A ceramic actuator plate has its outer electrode buried in a glued clamp, and a conductor must bring it out to where a fine lead can be soldered. With x along the actuator, the plate ends at x = 10.8 mm; an insulating layer 0.05 mm thick covers it but leaves a channel 0.6 mm wide from x = 10.4 to 11.5. The solder spot is 0.5 mm across, centred on x = 12.05, on an insulating tail that ends at x = 12.7 with a live core showing there. Conducting walls stand 0.70 mm to each side of the centreline up to x = 11.85. The current is below a milliampere at up to 240 V; 40 are needed a year.

Almost any conductor carries a milliampere, so solderability and thickness decide. Copper foil of 0.025 mm, laser-cut and tinned, lies below the top of the 0.05 mm insulating layer.

The strip is 0.5 mm wide, with 0.05 mm to each side of its channel. It starts at x = 10.45 and so laps the electrode by 0.35 mm for the solder joint. Past the channel it widens to a pad 0.5 x 0.8 mm under the solder spot. The pad's sides stay 0.30 mm from the conducting walls, and it ends at x = 12.3, 0.4 mm short of the tail's end, to keep 240 V away from the core.

CAD program (OpenSCAD, mm):

```openscad
// Terminal. Laps a plate's outer electrode and brings it out to a solder spot on the tail.

$fn = 96;

COPPER = 0.025;
TERMINAL_X = 10.45;
TERMINAL_W = 0.5;
SOLDER_X = 12.05;
TERMINAL_PAD = [0.5, 0.8];  // ends 0.4 short of the core's tag

pad_l = TERMINAL_PAD[0];
pad_w = TERMINAL_PAD[1];
pad_x = SOLDER_X - pad_l / 2;

// An outline that is symmetric about the x axis, through [x, width].
module mirrored(steps) {
    polygon(concat(
        [for (s = steps) [s[0], -s[1] / 2]],
        [for (i = [len(steps) - 1 : -1 : 0]) [steps[i][0], steps[i][1] / 2]]
    ));
}

linear_extrude(height = COPPER)
    mirrored([
        [TERMINAL_X, TERMINAL_W],
        [pad_x, TERMINAL_W],
        [pad_x, pad_w],
        [pad_x + pad_l, pad_w]
    ]);
```
